This insulating body carries a 690 V fuse base on a panel or a TH 35 rail; 50,000 are needed a year. From the centre of its back face (x across, y along, z forward), two copper contacts 35 mm wide lie at z 28.7, from y ±40 outward past the body. M5 screws from behind hold them at y ±49 and ±63.5, over 16 × 25.5 mm steel plates, and each contact passes on 32 Nm. M10 panel screws with 20 mm washers stand at (-15, 12.5) and (15, -12.5). The rail, centred on y 0, has lips 1 or 1.5 mm thick, and one may pull with 650 N. A 9 × 15.6 × 3 mm clamp turns a quarter turn on an M4 screw at y -23, pushed back by a 5.5 mm coil. Shroud latches need 3 × 8 mm windows at (±24.8, ±58). Separators have T-heads 8 × 4 mm on 2.5 mm necks, at y ±37.75 on both sides. Their latches need a recess 12 mm long and 2.2 mm deep in each side at y 0, with a 1.4 mm catch that reaches forward to z 7.5.

The body must insulate, resist torque and grip a rail, so I mould it in flame-retardant glass-filled nylon. Everything is shaped to leave two mould halves without slides: 0.5° of draft, 2.5 mm walls, and coring from behind.

Each contact gets a bed 1.8 mm deep and 35.3 mm wide. Over its 32.5 mm length, 32 Nm becomes at least 1 kN on each wall. Ribs make a well round the live screws, and a cross wall parts it from the rail.

The rail recess is 35.6 mm wide. A slot in the deck lets the mould form the fixed hook, 19 mm wide, whose gap narrows from 1.7 to 0.95 mm to seat either lip. At 650 N it sees about 65 MPa.

Round the clamp screw, one rib stops the clamp at both ends of its turn. Another, 0.8 mm behind the recess floor, is what its tail rocks on. Feet under the panel screws carry their load to the panel.

CAD program (build123d, mm):

```python
"""Body."""

from math import radians, tan
from build123d import *

CLIP_SPACING = 80  # IEC 60269-2 size 1, inside the clips
FIXINGS = [(-15, 12.5), (15, -12.5)]  # IEC 60269-2 size 1
M10_CLEAR = 10.5
RAIL_W, RAIL_PLAY = 35, 0.6  # IEC 60715 TH 35
RAIL_FLOOR, RAIL_LEAD = 4.8, 1.2
RAIL_SLOT, WEDGE_SLOT, WEDGE_L = 1.7, 0.95, 0.6  # the hook's slot ends in a wedge that seats lips 1 and 1.5 thick
RAIL_REACH = 2.3  # of hook and clamp behind the lips
BODY_L, BODY_W = 145, 56
DRAFT = 0.5
EDGE_R = 0.8
WALL, RIB = 2.5, 1.6
DECK_H, DECK_END = 20, 33.5
RAMP_FOOT, RAMP_TOP, RAMP_R = 37, 38.5, 1.5
PLATFORM_H, PLATFORM_START, PLATFORM_R = 30.5, 42, 10
BED_DEPTH, BED_PLAY = 1.8, 0.3  # the bed's walls hold the contact's edges against the terminal's torque
BED_H = PLATFORM_H - BED_DEPTH
NECK_W = 43  # between the separator grooves
GUSSET_START, GUSSET_END = 44, 52
SKIRT_W, SKIRT_R = 46, 6
SLOPE = [(40.5, 0), (60, 17.5), (BODY_L / 2, 20.5)]  # y, z of the skirt's back edge
LIP_X, LIP_T, LIP_L, LIP_LOW, LIP_HIGH = 26.7, 1.6, 2.8, 5.5, 18.5
RECESS_L, RECESS_DEPTH, CATCH_H, CATCH_T = 12, 2.2, 7.5, 1.4
WINDOW_X, WINDOW_Y, WINDOW_W, WINDOW_L, WINDOW_LEAD = 24.8, 58, 3, 8, 1.3
LOOP_WALL, LOOP_LOW, LOOP_HIGH = 1.5, 22.5, 27
COUNTERBORE_D, COUNTERBORE_FLOOR = 20.5, 9  # takes an ISO 7089 M10 washer
FOOT_D, FOOT_Y = 19, 9.5  # feet under the panel screws; in the trough they leave room to hook the base on
SLOT_X, SLOT_L, SLOT_W = 7, 20, 5.5
SLOT_Y = (RAIL_W - SLOT_W) / 2
WELL_Y, WELL_D, WELL_FLOOR = -23, 8.5, 12.2
POCKET_D, POCKET_FLOOR = 6, 8  # for the clamp spring
SYMBOL_Y = -29
M4_CLEAR, M5_CLEAR = 4.3, 5.3
CROSS_WALL = 38  # parts the live screws from the rail
SCREW_YS = (49, 63.5)
SCREWS = [(0, side * y) for y in SCREW_YS for side in (1, -1)]
SCREW_SEAT, SCREW_WELL = BED_H - WALL, 17
HEEL_Y, HEEL_W, HEEL_H = -6.5, 3, 0.8  # rib that the clamp rocks on, lower than a rail's lip is thick
LAND_H = 1.6  # rib that the open clamp rides on, higher than a rail's lip is thick
PLATE_W = 35
PLATE_L = 57.5
CLAMP_W = 9
CLAMP_ARM = -WELL_Y - RAIL_W / 2 + RAIL_REACH
UP = (Align.CENTER, Align.CENTER, Align.MIN)
ONWARD = (Align.CENTER, Align.MIN)


def both_sides(points):
    """An outline from its right half."""
    return [*points, *[(-x, y) for x, y in reversed(points)]]


def drafted_block(x, y, size_x, size_y, low, high):
    """A block that has its size at the height low and widens toward the front."""
    with BuildPart() as block:
        with Locations((x, y, low)):
            Box(size_x, size_y, high - low, align=UP)
        draft(block.faces().filter_by(Plane.XY, reverse=True), Plane.XY.offset(low), -DRAFT)
    return block.part


def body_front():
    """The body as the front half of the mould shapes it, still solid behind."""
    with BuildPart() as front:
        # Deck, platforms, and the neck that ramps up to them
        with BuildSketch() as plan:
            with Locations((0, PLATFORM_START)):
                Rectangle(BODY_W, BODY_L / 2 - PLATFORM_START, align=ONWARD)
            fillet(plan.vertices().group_by(Axis.Y)[-1], PLATFORM_R)
            fillet(plan.vertices().group_by(Axis.Y)[0], 1.5)
            mirror(about=Plane.XZ)
        extrude(amount=PLATFORM_H, dir=(0, 0, 1), taper=DRAFT)
        with BuildSketch():
            Rectangle(NECK_W, 2 * GUSSET_START)
        extrude(amount=PLATFORM_H, taper=DRAFT)
        with BuildSketch(Plane.YZ) as saddle:
            Polygon(both_sides([(RAMP_FOOT, DECK_H), (RAMP_TOP, PLATFORM_H), (PLATFORM_START, PLATFORM_H), (PLATFORM_START, PLATFORM_H + 1)]), align=None)
            fillet(saddle.vertices().filter_by_position(Axis.X, -RAMP_TOP, RAMP_TOP), RAMP_R)
        extrude(amount=BODY_W, both=True, mode=Mode.SUBTRACT)
        with BuildSketch():
            RectangleRounded(BODY_W, 2 * DECK_END, 1.2)
        extrude(amount=DECK_H, taper=DRAFT)
        upward = front.faces().filter_by(lambda f: f.normal_at().Z > 0.1)
        rim = [e for f in upward for e in f.edges()]
        fillet([e for e in rim if rim.count(e) == 1], EDGE_R)

        for side in (1, -1):
            # Recess with the catch for a pole separator
            for z, depth in ((CATCH_H, RECESS_DEPTH), (0, RECESS_DEPTH - CATCH_T)):
                with BuildSketch(Plane.XY.offset(z)):
                    with Locations(Location((side * (BODY_W / 2 + 1), 0), side * 90)):
                        Trapezoid(RECESS_L + 2 * RECESS_DEPTH, depth + 1, 55, align=ONWARD)
                extrude(amount=DECK_H - z, taper=-DRAFT, mode=Mode.SUBTRACT)
            # Latch windows for the terminal shrouds, with their lead-ins
            for y in (WINDOW_Y, -WINDOW_Y):
                add(drafted_block(side * WINDOW_X, y, WINDOW_W, WINDOW_L, LOOP_LOW, LOOP_HIGH), mode=Mode.SUBTRACT)
                for z, lead in ((LOOP_HIGH, 0.2), (PLATFORM_H, WINDOW_LEAD)):
                    with BuildSketch(Plane.XY.offset(z)):
                        with Locations((side * (WINDOW_X + WINDOW_W / 2), y)):
                            Rectangle(2 * (WINDOW_W + lead), WINDOW_L + 2 * lead)
                loft(mode=Mode.SUBTRACT)

        # Slot over the rail hook
        add(drafted_block(SLOT_X, SLOT_Y, SLOT_L, SLOT_W, RAIL_FLOOR - RAIL_SLOT, DECK_H), mode=Mode.SUBTRACT)

        # Counterbores for the panel screws and the well for the clamp screw
        for places, d, floor in ((FIXINGS, COUNTERBORE_D, COUNTERBORE_FLOOR), ([(0, WELL_Y)], WELL_D, WELL_FLOOR)):
            with Locations([(x, y, floor) for x, y in places]):
                Cone(d / 2, d / 2 + DECK_H * tan(radians(DRAFT)), DECK_H, align=UP, mode=Mode.SUBTRACT)
            fillet(front.edges(Select.LAST).filter_by(GeomType.CIRCLE).group_by(Axis.Z)[-1], 0.5)

        # Beds for the contacts
        with Locations([Location((0, 0, PLATFORM_H), angle) * Pos(Y=CLIP_SPACING / 2) for angle in (0, 180)]):
            Box(PLATE_W + BED_PLAY, PLATE_L, BED_DEPTH, align=(*ONWARD, Align.MAX), mode=Mode.SUBTRACT)

        # Raised rail sign under the well
        with BuildSketch(Plane.XY.offset(DECK_H)):
            with Locations((0, SYMBOL_Y)):
                Polygon(both_sides([(2.7, -1.2), (3.3, 0.4), (4.3, 0.4), (4.3, 1.2), (2.7, 1.2), (2.1, -0.4)]), align=None)
        extrude(amount=0.3)
    return front.part


def feet():
    # They carry the panel screws' load straight to the panel, on both sides of the rail's lips
    with BuildPart() as pair:
        with Locations(FIXINGS):
            Cone(FOOT_D / 2, FOOT_D / 2 + 0.1, RAIL_FLOOR, align=UP)
    return pair.part


def deck_coring():
    # The hollow behind the deck, less its ribs and bosses
    depth = DECK_H - WALL
    with BuildPart() as hollow:
        with BuildSketch() as pocket:
            Rectangle(BODY_W - 2 * WALL, 2 * (DECK_END - WALL))
            Rectangle(NECK_W - 2 * WALL, 2 * CROSS_WALL)
            with GridLocations(BODY_W - 2 * WALL, 0, 2, 1):
                Rectangle(2 * RECESS_DEPTH, RECESS_L + 2 * WALL, mode=Mode.SUBTRACT)
            fillet(pocket.vertices(), EDGE_R)
        extrude(amount=depth, taper=DRAFT)
        # Bosses with their feet, the slot's walls and the rib that the rail's lower lip is clamped to
        with Locations([(x, y, RAIL_FLOOR) for x, y in FIXINGS]):
            Cone(COUNTERBORE_D / 2 + 2, COUNTERBORE_D / 2 + WALL, depth, align=UP, mode=Mode.SUBTRACT)
        add(feet(), mode=Mode.SUBTRACT)
        with Locations((0, WELL_Y, RAIL_FLOOR)):
            Cone(WELL_D / 2 + 2, WELL_D / 2 + WALL, depth, align=UP, mode=Mode.SUBTRACT)
        stop = CLAMP_W / 2 + 0.04
        ribs = [  # middle x, y; size x, y; how far from the back it ends
            (SLOT_X - 1, SLOT_Y, SLOT_L + 2 * RIB + 2, SLOT_W + 2 * RIB, RAIL_FLOOR),
            (0, (RAIL_W + WALL) / 2, BODY_W, WALL, 0),  # carries the hook
            (0, (RIB - RAIL_W) / 2, BODY_W, RIB, RAIL_FLOOR),
            (FIXINGS[0][0], -8, RIB, 18, RAIL_FLOOR),
            (FIXINGS[1][0], 5, RIB, 13, RAIL_FLOOR),
            *[(side * BODY_W / 2, -(RAIL_W + WALL) / 2, BODY_W - 3 * CLAMP_ARM, WALL + RAIL_PLAY, 0) for side in (1, -1)],  # bear on the rail's lower edge
            (0, WELL_Y + HEEL_Y, CLAMP_W + 2 * RIB, HEEL_W, RAIL_FLOOR - HEEL_H),
            (-stop - WALL / 2, WELL_Y - stop - CLAMP_ARM, WALL, 2 * CLAMP_ARM, 0),  # stops the clamp at both ends of its quarter turn
            (stop + RIB, WELL_Y - stop, WALL, CLAMP_W / 2, RAIL_FLOOR - LAND_H),  # keeps it behind the lip until it has swung shut
            (0, (RAIL_W / 2 + PLATFORM_START) / 2, RIB, PLATFORM_START - RAIL_W / 2 - 2, RAIL_FLOOR),
        ]
        for rib in ribs:
            add(drafted_block(*rib, DECK_H), mode=Mode.SUBTRACT)
    return hollow.part


def platform_coring():
    """What is taken from behind one platform: round its skirt, inside it, and under its slope."""
    roof, end = PLATFORM_H - WALL, BODY_L / 2
    with BuildPart() as skirt:
        with BuildSketch() as plan:
            Polygon(both_sides([(BODY_W / 2 + 1, GUSSET_START - 1), (SKIRT_W / 2, GUSSET_END), (SKIRT_W / 2, end - 0.5)]), align=None)
            fillet(plan.vertices().filter_by_position(Axis.Y, GUSSET_END, end), SKIRT_R)
        extrude(amount=roof)
        draft(skirt.faces().filter_by(Plane.XY, reverse=True), Plane.XY.offset(roof), -DRAFT)
        add(drafted_block(0, WINDOW_Y, BODY_W + 4, WINDOW_L + 2 * LOOP_WALL, LOOP_LOW, roof))
    # Pocket, with ribs that make a well round the live screw heads
    with BuildPart() as pocket:
        neck, inside = NECK_W / 2 - WALL, SKIRT_W / 2 - WALL
        with BuildSketch() as plan:
            Polygon(both_sides([(neck, CROSS_WALL + WALL), (neck, PLATFORM_START + WALL), (BODY_W / 2 - 3.5, PLATFORM_START + WALL), (inside, GUSSET_END - 1), (inside, end - 3)]), align=None)
            fillet(plan.vertices().group_by(Axis.Y)[-1], SKIRT_R - WALL)
            fillet(plan.vertices().filter_by_position(Axis.Y, 0, GUSSET_END), 1.2)
        extrude(amount=SCREW_SEAT)
        draft(pocket.faces().filter_by(Plane.XY, reverse=True), Plane.XY, DRAFT)
        length = end - CROSS_WALL - WALL
        along = CROSS_WALL + (length + WALL) / 2
        for side in (1, -1):
            add(drafted_block(side * (SCREW_WELL + RIB) / 2, along, RIB, length, 0, roof), mode=Mode.SUBTRACT)
            add(drafted_block(side * (SCREW_WELL + RIB + inside) / 2, sum(SCREW_YS) / 2, inside, RIB, 0, roof), mode=Mode.SUBTRACT)
    with BuildPart() as hollow:
        with Locations((0, GUSSET_START, 0)):
            Box(BODY_W + 2, end - GUSSET_START + 1, roof, align=(*ONWARD, Align.MIN))
        add(skirt.part, mode=Mode.SUBTRACT)
        add(pocket.part)
        with BuildSketch(Plane.YZ):
            Polygon((end, 0), *reversed(SLOPE), align=None)
        extrude(amount=BODY_W / 2 + 1, both=True)
    return hollow.part


front, deck, platform = body_front(), deck_coring(), platform_coring()
with BuildPart() as body:
    add(front)
    add([deck, platform, platform.rotate(Axis.Z, 180)], mode=Mode.SUBTRACT)
    # Recess for the TH 35 rail, with a lead-in for its lower lip
    with BuildSketch(Plane.YZ):
        with Locations((-RAIL_PLAY / 2, 0)):
            Trapezoid(RAIL_W + RAIL_PLAY, RAIL_FLOOR, 90 - DRAFT, align=ONWARD)
        with Locations((-RAIL_W / 2 - RAIL_PLAY, 0)):
            RegularPolygon(RAIL_LEAD, 4)
    extrude(amount=BODY_W, both=True, mode=Mode.SUBTRACT)
    add(feet() & drafted_block(0, 0, BODY_W, 2 * FOOT_Y, 0, DECK_H))
    # Fixed hook with a lead-in and a wedge
    tip, face, root = RAIL_W / 2 - RAIL_REACH, RAIL_FLOOR - RAIL_SLOT, RAIL_FLOOR - WEDGE_SLOT
    with BuildSketch(Plane.YZ.offset(SLOT_X)):
        Polygon((tip, 0.4), (RAIL_W / 2 + 1, 0.4), (RAIL_W / 2 + 1, root), (RAIL_W / 2, root), (RAIL_W / 2 - WEDGE_L, face), (tip + 0.8, face), (tip, face - 0.5), align=None)
    extrude(amount=SLOT_L / 2 - 0.5, both=True)
    # Lips of the four T-grooves for pole separators
    with BuildSketch(Plane.XY.offset(LIP_LOW)):
        for y in (DECK_END + LIP_L / 2 - 0.7, PLATFORM_START - LIP_L / 2 + 0.7):
            with GridLocations(2 * LIP_X, 2 * y, 2, 2):
                Rectangle(LIP_T, LIP_L + 1.4)
    extrude(amount=LIP_HIGH - LIP_LOW, taper=DRAFT)
    for places, d in ((FIXINGS, M10_CLEAR), ([(0, WELL_Y)], M4_CLEAR), (SCREWS, M5_CLEAR)):
        with Locations(places):
            Hole(d / 2)
    with Locations((0, WELL_Y)):
        Cone(POCKET_D / 2 + 0.1, POCKET_D / 2, POCKET_FLOOR, align=UP, mode=Mode.SUBTRACT)

result = body.part
```
